On the undriven side of a finger trainer, an arm must swing about the knuckle axis on a fixed post. This part joins the arm to the pivot.

Origin on the axis, at the post's outer face: x toward the wrist, y outward, z up. The pivot is a greased brass sleeve, 5.95 mm in diameter and 2.9 mm long, with a 10 x 0.5 mm nylon washer at each end. This part runs between the washers and needs about 0.4 mm of end play. An M4 stud with its locknut runs on through the sleeve to y = 18.

The arm's web has its inner face at y = 15.5 and spans z = -21 to -9. It takes 3.2 mm rivets at x = -10 and 6, z = -14.

The arm points away from the wrist and swings through 94°, from 2° below level upward. A rail lies 26 mm below the axis, and beyond y = 12 a fixed foot stands at x = 14. Allow 17 N at the pivot. Twenty a year.

The washers leave 1.9 mm along the sleeve. Sheet of 1.5 mm fills that with the 0.4 mm of play asked for, so the part is 1.5 mm 5052, laser-cut and bent.

Pivot and arm lie some 14 mm apart in y, with the stud crossing between them. The sheet therefore goes round underneath as a channel: an upright on the pivot, a floor 18 mm below the axis, and a short tab that ends at z = -9, clear of the stud. With 17 N at the pivot, 13 mm from the tab, the 26 mm wide floor bears 17 × 13 / (26 × 1.5² / 6) = 23 MPa.

The upright is rounded at 15 mm radius about the axis. Its lowest corner sweeps a radius of 24.6 mm, inside the rail's 26. The wrist-side edge stops at x = 11 on the floor and slants out to 13.1 at the top of the tab, which still passes the foot by 0.6 mm with the arm 2° below level.

The rivet holes come within 1 mm of a bend, so they are drilled after bending, together with the 6 mm pivot hole.

The part in build123d (millimetres):

```python
"""Idle cheek. Here y runs inward, and the post's outer face lies at y = -46."""

from math import asin, atan2, cos, degrees, hypot, radians, sin
from build123d import *

THIN, THICK = 1.5, 2  # 5052 sheet; inside bend radius = thickness, unless named
RIVET_HOLE = 3.3
POST_Y = -44  # inner face of the pivot post
SERVO_Y = 94  # here only how far the taper's cut reaches each way
BAR_X, BAR_Z = -102, -14
ARM_Y = 63  # outer faces
ARM_H = 12
ARM_T = 1.5
ARM_TOP = BAR_Z + 5
ARM_BOTTOM = ARM_TOP - ARM_H
ARM_X = (BAR_X - 7, 11)
ARM_RIVETS_X = (-10, 6)
CHEEK_R = 15
SHIM_T = 0.5
END_PLAY = 0.4
PIVOT_D = 6
IDLE_CHEEK_Y = POST_Y - THICK - SHIM_T - END_PLAY / 2  # face toward the post


def polar(point, length, angle):
    return point[0] + length * cos(radians(angle)), point[1] + length * sin(radians(angle))


def straight(a, b):
    """Start, end and heading of the tangent from a to b. Each is a point (u, v) or a circle (u, v, r), with r > 0 in a left turn."""
    ra, rb = (c[2] if len(c) > 2 else 0 for c in (a, b))
    du, dv = b[0] - a[0], b[1] - a[1]
    heading = degrees(atan2(dv, du) - asin((rb - ra) / hypot(du, dv)))
    return polar(a, -ra, heading + 90), polar(b, -rb, heading + 90), heading


def turn(circle, before, after):
    return (after - before) % 360 if circle[2] > 0 else -((before - after) % 360)


def outline(plane, corners):
    """A face whose edge runs through the points and round the circles."""
    sides = [straight(a, b) for a, b in zip(corners, corners[1:] + corners[:1])]
    with BuildSketch(plane) as sketch:
        with BuildLine():
            for corner, before, (start, end, heading) in zip(corners, sides[-1:] + sides, sides):
                if len(corner) > 2:
                    ThreePointArc(before[1], polar(corner, -corner[2], before[2] + turn(corner, before[2], heading) / 2 + 90), start)
                Line(start, end)
        make_face()
    return sketch.sketch


def shifted(path, t, left=0):
    """A strip's path has its two ends and, for each bend, the centre and the inside radius: gives the line so far left of its middle."""
    bends = [(u, v, r + (t / 2 if r > 0 else -t / 2)) for u, v, r in path[1:-1]]
    middle = [path[0], *bends, path[-1]]
    first, last = straight(*middle[:2])[2], straight(*middle[-2:])[2]
    return [polar(path[0], left, first + 90), *((u, v, r - left) for u, v, r in bends), polar(path[-1], left, last + 90)]


def section(plane, t, path):
    """The side view of a bent strip."""
    back = [(*c[:2], -c[2]) if len(c) > 2 else c for c in reversed(shifted(path, t, t / 2))]
    return outline(plane, shifted(path, t, -t / 2) + back)


def facing(x, y, z, way):
    """A place whose z axis points along +y or -y."""
    return Location(Plane((x, y, z), x_dir=(1, 0, 0), z_dir=(0, way, 0)))


tab_y, bend_z = ARM_T - ARM_Y, ARM_BOTTOM + 3 * THIN
inner, outer = IDLE_CHEEK_Y - 2 * THIN, tab_y + 2 * THIN
path = [(IDLE_CHEEK_Y - THIN / 2, CHEEK_R + 1), (inner, bend_z, -THIN), (outer, bend_z, -THIN), (tab_y + THIN / 2, ARM_TOP)]
taper = [(-CHEEK_R, -2 * CHEEK_R), (ARM_X[1], -2 * CHEEK_R), (ARM_X[1], bend_z), (0, 0, CHEEK_R)]  # it slides on past the front foot loop
with BuildPart() as cheek:
    extrude(section(Plane.YZ, THIN, path), amount=CHEEK_R, both=True)
    extrude(outline(Plane.XZ, taper), amount=SERVO_Y, both=True, mode=Mode.INTERSECT)
    with Locations(facing(0, IDLE_CHEEK_Y, 0, 1)):
        Hole(PIVOT_D / 2, THIN)
    with Locations(*[facing(x, tab_y, BAR_Z, -1) for x in ARM_RIVETS_X]):
        Hole(RIVET_HOLE / 2, THIN)

result = cheek.part
```
